Needed: 400 a year, two per truck, for the body frame of an indoor driverless truck. Each one props a front corner of the roof plate and gives the side panel and the hood something to fix to.

Heights are from the deck's top; x = 0 is the rear end of the deck's side wing, and the wing lies ahead of it (negative x).
- The roof plate's top is at 1,008 mm. The plate is 8 mm thick, and its side edge meets this part's inner face back from x = -50.
- The side panel, 3 mm sheet, lies on the outer face with its front edge at x = -43. Its M5 screws are at x = -23, heights 40, 450 and 880.
- Two hood lugs, 40 mm tall, are welded on at x = -50, centred at heights 105 and 660.
- Load: about 400 N downward when someone leans on the post above.

A flat strip does all of this: 49 mm wide, 1,008 mm tall, laser-cut from 5 mm S235 and welded to deck and roof. With no bends and holes straight through, the same piece serves both sides of the truck.

Buckling sets the thickness. A pinned strip of this size holds π² x 210,000 x 510 / 1,008² = about 1,040 N, against 400 N. At 3 mm it would hold only about 225 N.

The front edge is at x = -50, where the hood lugs land, 7 mm ahead of the panel's edge, so the panel is backed right to its end. The rear edge stops at x = -1, so the whole foot stands on the deck's wing. The top is flush with the roof, whose edge butts against the inner face for welding. The three panel holes are tapped M5 in the plate itself, so the panel comes off from outside without loose nuts.

The part in build123d (millimetres):

```python
"""Stile, drawn flat: y is height from the floor, with the deck's top at 270, and the rear end of the deck's wing is at x = -575."""

from build123d import *

WALL = 5
DECK_Z = 270
ROOF_Z, ROOF_T = 1270, 8
ROOF_TOP = ROOF_Z + ROOF_T
STILE_X = (-625, -576)
PANEL_HOLES = [(-360, z) for z in (150, 500, 850, 1150)] + [(-598, z) for z in (310, 720, 1150)]


def patch(u0, u1, v0, v1, radius=0, mode=Mode.ADD):
    """A rectangle of a sketch, by its edges."""
    with Locations(((u0 + u1) / 2, (v0 + v1) / 2)):
        if radius:
            RectangleRounded(abs(u1 - u0), abs(v1 - v0), radius, mode=mode)
        else:
            Rectangle(abs(u1 - u0), abs(v1 - v0), mode=mode)


def openings(points, diameter):
    with Locations(*points):
        Circle(diameter / 2, mode=Mode.SUBTRACT)


with BuildPart() as stile:
    with BuildSketch():
        patch(*STILE_X, DECK_Z, ROOF_TOP)
        openings([p for p in PANEL_HOLES if p[0] < STILE_X[1]], 5)
    extrude(amount=WALL)

result = stile.part
```
